For a folding ice pick, a show prop that visitors handle, two of these a year sit on either side of a 3 mm blade at its hinge, between two side links whose inner faces are 13 apart. The hinge is an M3 screw, 13 above the table when the pick lies folded, and the holder's square end stands 8.1 from it. That end reaches up to 1 below the hinge's height and is 3.8 wide where it meets each cheek. They must stop the blade when it has swung up through 90 degrees, even with 10 N on its point, 72 from the hinge, and let the screw's clamping hold it anywhere between.

The space on each side is (13 - 3) / 2 = 5 mm, so that is the thickness, and the screw can squeeze links, cheeks and blade into one friction pack. A disc of 8 mm radius round the 3.4 mm hole gives the rubbing face.

One quarter of the disc is filled out to a square corner. While the blade folds, the round part passes the holder's end; at 90 degrees the square heel comes flat against it, with 0.1 mm to spare. With 10 N on the point, each heel takes about 360 / 4.5 = 80 N, or some 3 MPa, which PLA bears easily.

A rounded arm runs up along the blade's heel and adds area for the glue. The piece is flat, so it prints lying down without support.

The model, in CadQuery:

```python
"""Pick cheek. Its square heel meets the holder when the blade stands upright.

Drawn as the pick lies folded: the origin is on the table under the pin at the holder's other end, x runs toward the hinge and y up.
"""

import math
import cadquery as cq

M3_HOLE = 3.4
PICK_PIN_H = 13
PICK_PITCH = 72
PICK_HALF_T = 6.5
BLADE_T = 3
PICK_HEEL = 8


def heading(a, b):
    return math.degrees(math.atan2(b[1] - a[1], b[0] - a[0]))


def bar(a, b, radius, thickness):
    """Makes a round-ended bar from a to b."""
    return (
        cq.Workplane("XY")
        .pushPoints([((a[0] + b[0]) / 2, (a[1] + b[1]) / 2)])
        .slot2D(math.dist(a, b) + 2 * radius, 2 * radius, heading(a, b))
        .extrude(thickness)
    )


PICK_PINS = [(0, PICK_PIN_H), (PICK_PITCH, PICK_PIN_H)]
CHEEK_T = PICK_HALF_T - BLADE_T / 2

pin = cq.Workplane("XY", origin=(*PICK_PINS[1], 0))

cheek = (
    pin.circle(PICK_HEEL)
    .extrude(CHEEK_T)
    .union(pin.rect(PICK_HEEL, -PICK_HEEL, centered=False).extrude(CHEEK_T))
    .union(bar((PICK_PITCH + 1, PICK_PIN_H), (PICK_PITCH + 5, 24), 6.5, CHEEK_T))
    .cut(pin.circle(M3_HOLE / 2).extrude(CHEEK_T))
)

result = cheek
```
